Design the overhead rail for a hand-pushed lift assist in a body shop. Two trolleys run inside it, 970 mm apart, and together press down with up to 5.0 kN or lift with 2.2 kN.

Take the plane on which the load wheels run as datum. Wheels are 76 mm in diameter and occupy 17 to 39 mm either side of the middle; the worst carries 1 kN. Other wheels, for uplift, reach 131.8 mm above datum. A 25 mm thick trolley body passes out below, and 30 mm guide rollers on upright axes run from 2 mm above datum to 7 below. Hangers, at most 2.7 m apart, grip a head 70 wide and 10 thick from above. An M12 bolt crosses the rail 40 mm from each end, 38 above datum, for the end stop. Length is 4.2 m; we need 80 a year.

Everything the trolley touches is constant along the length, so this is an extrusion in 6063-T6, sawn and cross-drilled. At 80 rails, or 336 m a year, the die is worth having.

The section is a box 100 wide and 150 high with a T-shaped head, 177 in all. Ledges 10 mm thick carry the wheels. The 31 mm slot between them leaves a 30 mm guide roller 1 mm of play. The roof's underside is 133 mm above the ledges, so the uplift wheels have 1.2 mm of clearance and touch only when the trolley lifts.

Walls are 5.5 to 6 mm and the roof 7. The section has about 15 million mm4. Two loads of 2.5 kN, 970 apart on a 2.7 m span, give 2.2 kN m: some 14 MPa and 1.6 mm of sag. Stiffness for smooth rolling matters here, not strength. The stop bolts get 13.5 mm holes through both walls.

CAD program (CadQuery, mm):

```python
"""Rail. z runs along it, and y up from its underside: the brief's datum, the top of the ledges, is at y = 10."""

import cadquery as cq

CLEAR = {4: 4.5, 5: 5.5, 6: 6.6, 8: 9, 10: 11, 12: 13.5, 16: 17.5}
RAIL_L = 4200
RAIL_W, RAIL_BOX, RAIL_H = 100, 150, 177
RAIL_WALL, RAIL_FLANGE, RAIL_ROOF, RAIL_SLOT = 6, 10, 7, 31
RAIL_NECK, RAIL_HEAD_W, RAIL_HEAD_T = 12, 70, 10  # the head takes the building's hangers
RAIL_PANEL, RAIL_RECESS = (16, 136), 0.5  # the sunk band along each side
END_STOP = 40
WHEEL_D = 76
WHEEL_Z = RAIL_FLANGE + WHEEL_D / 2


def outline(points):
    """A polygon of (x, y, radius) with rounded corners."""
    corners = [p[:2] for p in points]
    sketch = cq.Sketch().polygon([*corners, corners[0]])
    for x, y, r in points:
        if r:
            sketch = sketch.reset().vertices(cq.selectors.NearestToPointSelector((x, y, 0))).fillet(r)
    return sketch.reset()


RAIL_INSIDE = RAIL_W - 2 * RAIL_WALL
RAIL_BAND = [
    (RAIL_W / 2, RAIL_PANEL[0] - RAIL_RECESS, 0),
    *[(RAIL_W / 2 - RAIL_RECESS, z, 0) for z in RAIL_PANEL],
    (RAIL_W / 2, RAIL_PANEL[1] + RAIL_RECESS, 0),
]
RAIL_SIDE = [
    (RAIL_SLOT / 2, 0, 2),
    (RAIL_W / 2, 0, 6),
    *RAIL_BAND,
    (RAIL_W / 2, RAIL_BOX, 10),
    (RAIL_NECK / 2, RAIL_BOX, 4),
    (RAIL_NECK / 2, RAIL_H - RAIL_HEAD_T, 4),
    (RAIL_HEAD_W / 2, RAIL_H - RAIL_HEAD_T, 2),
    (RAIL_HEAD_W / 2, RAIL_H, 2),
]
RAIL_ROOM = [
    (RAIL_INSIDE / 2, RAIL_BOX - RAIL_ROOF, 4),
    (RAIL_INSIDE / 2, RAIL_FLANGE, 3),
    (RAIL_SLOT / 2, RAIL_FLANGE, 1),
]
RAIL_SECTION = RAIL_SIDE + [(-x, y, r) for x, y, r in RAIL_SIDE[::-1] + RAIL_ROOM[::-1]] + RAIL_ROOM

RAIL_HOLES = (
    cq.Workplane("YZ")
    .pushPoints([(WHEEL_Z, z) for z in (END_STOP, RAIL_L - END_STOP)])
    .circle(CLEAR[12] / 2)
    .extrude(RAIL_W / 2, both=True)
)

rail = cq.Workplane("XY").placeSketch(outline(RAIL_SECTION)).extrude(RAIL_L).cut(RAIL_HOLES)

result = rail
```
